Four boards of a pipe robot need a common carrier that rests on four M4 pillars at (±96, ±91) mm from its centre. All boards take M3 screws: the computer at (−38, 38), holes 94 x 90 mm apart; the radio at (60, 62), 44 x 34; the inertial sensor at (60, 12), 20 x 20; and the controller at (0, −56), with holes at x ±63, y ±31 and x 0, y ±21 from its own centre. Together they weigh about 0.4 kg. The inertial sensor must not shift against the pillars, and the boards' soldered undersides must stay clear of metal. Leads climb past at x ±114, so the room is 220 x 220 mm. It is dry in there but warm, with a 25 W computer. Ten a year.

Eighteen fixing points at exact places on a flat carrier suit a laser-cut plate. I take 5052 aluminium, 2.28 mm thick. With 4 N in the middle of the 192 mm span, the stress is about 192 / 81 = 2.4 MPa, even on a line that crosses two of the windows, so the sheet is strong enough by far. Whether the inertial sensor's base gives is a matter of sag. If only the 94 mm of metal on that line ran the whole span, I = 94 x 2.28³ / 12 = 93 mm⁴, and the sag would be 4 x 192³ / (48 x 70,000 x 93) = 0.09 mm, with a tilt of less than 0.1 degree. That is little enough for the sensor.

The plate is 210 x 200 mm: 9 mm of metal outside the centres of the four 4.5 mm pillar holes, and clear of the leads at the sides.

Each board stands on pressed-in M3 standoffs in 4.2 mm holes, which keeps its solder joints off the sheet and lets it be changed from above. Windows of 70 x 66 mm under the computer and twice 44 x 40 mm under the controller open the undersides to the air. The controller's two middle standoffs stand at the ends of the bridge between its windows.

CAD program (build123d, mm):

```python
"""Computer tray."""

from build123d import *

MEDIUM = 2.28
CLEAR = {2: 2.4, 2.5: 2.9, 3: 3.4, 4: 4.5, 5: 5.5, 6: 6.6, 8: 9}  # clearance holes
STANDOFF_D = {3: 4.2}
SHELF_W = 210
SHELF_L = 200
MOUNTS = [(x, y) for x in (-96, 96) for y in (-91, 91)]
COMPUTER, COMPUTER_HOLES = (-38, 38), (94, 90)
RADIO, RADIO_HOLES = (60, 62), (44, 34)
IMU, IMU_HOLES = (60, 12), (20, 20)
CONTROLLER = (0, -56)
CONTROLLER_HOLES = [(x, side * y) for x, y in ((-63, 31), (0, 21), (63, 31)) for side in (-1, 1)]


def circles(points, d, plane=Plane.XY):
    with BuildSketch(plane) as sketch:
        with Locations(*points):
            Circle(d / 2)
    return sketch.sketch


def rectangles(points, w, h, r=0, plane=Plane.XY):
    with BuildSketch(plane) as sketch:
        with Locations(*points):
            RectangleRounded(w, h, r) if r else Rectangle(w, h)
    return sketch.sketch


def grid(size, centre=(0, 0)):
    return [(centre[0] + i * size[0] / 2, centre[1] + j * size[1] / 2) for i in (-1, 1) for j in (-1, 1)]


def pair(span, centre=(0, 0)):
    return [(centre[0] + i * span / 2, centre[1]) for i in (-1, 1)]


def cut(sketch, depth):
    extrude(sketch, amount=depth, mode=Mode.SUBTRACT)


UPPER_POSTS = [*grid(COMPUTER_HOLES, COMPUTER), *grid(RADIO_HOLES, RADIO), *grid(IMU_HOLES, IMU), *((CONTROLLER[0] + x, CONTROLLER[1] + y) for x, y in CONTROLLER_HOLES)]

with BuildPart() as tray:
    extrude(rectangles([(0, 0)], SHELF_W, SHELF_L, 8), amount=MEDIUM)
    cut(circles(MOUNTS, CLEAR[4]), MEDIUM)
    cut(circles(UPPER_POSTS, STANDOFF_D[3]), MEDIUM)
    cut(rectangles([COMPUTER], 70, 66, 10), MEDIUM)
    cut(rectangles(pair(64, CONTROLLER), 44, 40, 10), MEDIUM)

result = tray.part
```
